Design the lining that touches the leg in an ankle cuff for a walking trainer. It lies inside a leather band 38 mm wide, whose inner face has a radius of 37 mm with two 20 mm flats. The band opens at the front over 14°, from 57° to 71° round the bend from the flat that takes the screws. Five rivet heads, 11 mm across and 1 mm high, stand proud of the band's inside. Two M5 screws, with heads 9.5 mm across and 2.75 mm high, sit on the metal behind the 2 mm band, 12.5 mm either side of the middle of one flat. They are driven from inside the finished cuff. The leg there measures about 240 mm round. At peak it is pushed fore or aft with 110 N, for moments only. The lining is sewn to the band, and must keep every edge and head off the skin. Sixty a year.

The leather's edges decide the width: 38 mm, and 3 mm more to cover each edge, make 44 mm. Only the 38 mm with leather behind them carry the push. With 64 mm of leg facing it, 110 N gives 110 / (38 × 64) = 0.045 MPa. That is high, but it lasts only moments; a lining narrower than the leather would make it worse.

The foam is 5 mm thick with a cloth face that holds the stitches. It buries the 1 mm rivet heads, and brings the opening to 2π × 32 + 40 = 241 mm round, to suit the leg.

It stands out 3 mm past both edges of the leather. At the front it runs on 3° past each of the band's ends and leaves an 8° gap, so the leather's ends never touch the leg.

Two 11 mm holes let the screws and their key through. The heads reach 0.75 mm above the leather and stay 4.25 mm below the foam's surface. The pad is cut flat, with 8 mm corners, and formed round when it is sewn in.

The model, in CadQuery:

```python
"""Ankle cuff pad."""

import math
import cadquery as cq

CUFF_FLAT, CUFF_PITCH, CUFF_GAP, CUFF_NOSE = 20, 25, (60, 68), 8
BAND_T, FOAM_T = 2, 5


def polar(r, degrees, about=(0, 0)):
    return about[0] + r * math.cos(math.radians(degrees)), about[1] + r * math.sin(math.radians(degrees))


r, width = 39, 44
t, flat = FOAM_T, CUFF_FLAT
outer = r - BAND_T
inner = outer - t

# The hoop's two arc centres, and the angles at which its ends lie about the right one
left, right = (-flat / 2, -inner), (flat / 2, -inner)
upper, lower = (90 - gap for gap in CUFF_GAP)
upper_mid, lower_mid = (90 + upper) / 2, (lower - 90) / 2

part = (
    cq.Workplane("XZ")
    .moveTo(*polar(outer, upper, right))
    .threePointArc(polar(outer, upper_mid, right), polar(outer, 90, right))
    .lineTo(*polar(outer, 90, left))
    .threePointArc(polar(outer, 180, left), polar(outer, -90, left))
    .lineTo(*polar(outer, -90, right))
    .threePointArc(polar(outer, lower_mid, right), polar(outer, lower, right))
    .lineTo(*polar(inner, lower, right))
    .threePointArc(polar(inner, lower_mid, right), polar(inner, -90, right))
    .lineTo(*polar(inner, -90, left))
    .threePointArc(polar(inner, 180, left), polar(inner, 90, left))
    .lineTo(*polar(inner, 90, right))
    .threePointArc(polar(inner, upper_mid, right), polar(inner, upper, right))
    .close()
    .extrude(width / 2, both=True)
)

# Round the corners of both ends: the only straight edges as short as the foam is thick
part = part.edges().filter(lambda e: e.geomType() == "LINE" and e.Length() < t + 0.01).fillet(CUFF_NOSE)

# Clearance for the screw heads, through the top flat only
screws = (
    cq.Workplane("XY", origin=(0, 0, -1))
    .pushPoints([(0, s * CUFF_PITCH / 2) for s in (-1, 1)])
    .circle(11 / 2)
    .extrude(t + 2)
)

result = part.cut(screws)
```
